Please design the link between a track's idler axle and the threaded rod that tensions it. There is one on each plate of each track: 80 a year.

It lies flat on the plate, over a slot 9 wide. The axle's M8 screw, with a 13 mm head, passes through it and the slot. An M5 rod pulls it along the slot; the rod's axis is 5 above the plate and points at the screw's centre. At the end of the take-up, that centre is 12.5 from the face of the block that the rod runs through, and the two must not touch.

The belt can pull with 760 N on each link. It works in sea water and grit, and is adjusted by hand on the quay.

A plain ring does this job, so I part it from stainless bar and tap one radial hole. Stainless 316 suits the rod and screw beside it in the sea.

The outside is 23 across: its radius of 11.5 leaves 1 mm to the block at full take-up, and it bridges the slot by 7 at each side. The bore of 8.2 fits the M8 screw closely, so little travel is lost in play. But the fillet under the screw's head can be 9.2 across, 1 mm more than the bore: on a sharp edge the head would ride and not sit flat. So both ends of the bore have a chamfer of 0.6, which opens them to 9.4, and the ring can lie either way up; tumbling does not take off that much. A thickness of 10 puts the rod in the middle, with 2.5 of metal above and below its thread.

The ring itself is lightly loaded: 760 N over two walls of 7.4 × 10 is 5 MPa. The M5 rod is the weak link, at 760 / 14.2 = 54 MPa. Tumbling takes off the sharp edges.

The part in CadQuery (millimetres):

```python
"""Tension eye."""

import cadquery as cq

EYE_D = 23
EYE_T = 10
BORE_D = 8.2
THREAD_D = 5  # a thread is drawn at its major diameter

eye = (
    cq.Workplane("XY")
    .circle(EYE_D / 2)
    .circle(BORE_D / 2)
    .extrude(EYE_T)
)

# the bore's chamfers clear the fillet under the screw's head
eye = eye.faces("<Z or >Z").edges(cq.selectors.RadiusNthSelector(0)).chamfer(0.6)
eye = eye.faces("<Z or >Z").edges(cq.selectors.RadiusNthSelector(-1)).chamfer(0.5)

# the tapped hole runs from the rim at +X into the bore
tapped = (
    cq.Workplane("YZ", origin=(0, 0, EYE_T / 2))
    .circle(THREAD_D / 2)
    .extrude(EYE_D)
)

result = eye.cut(tapped)
```
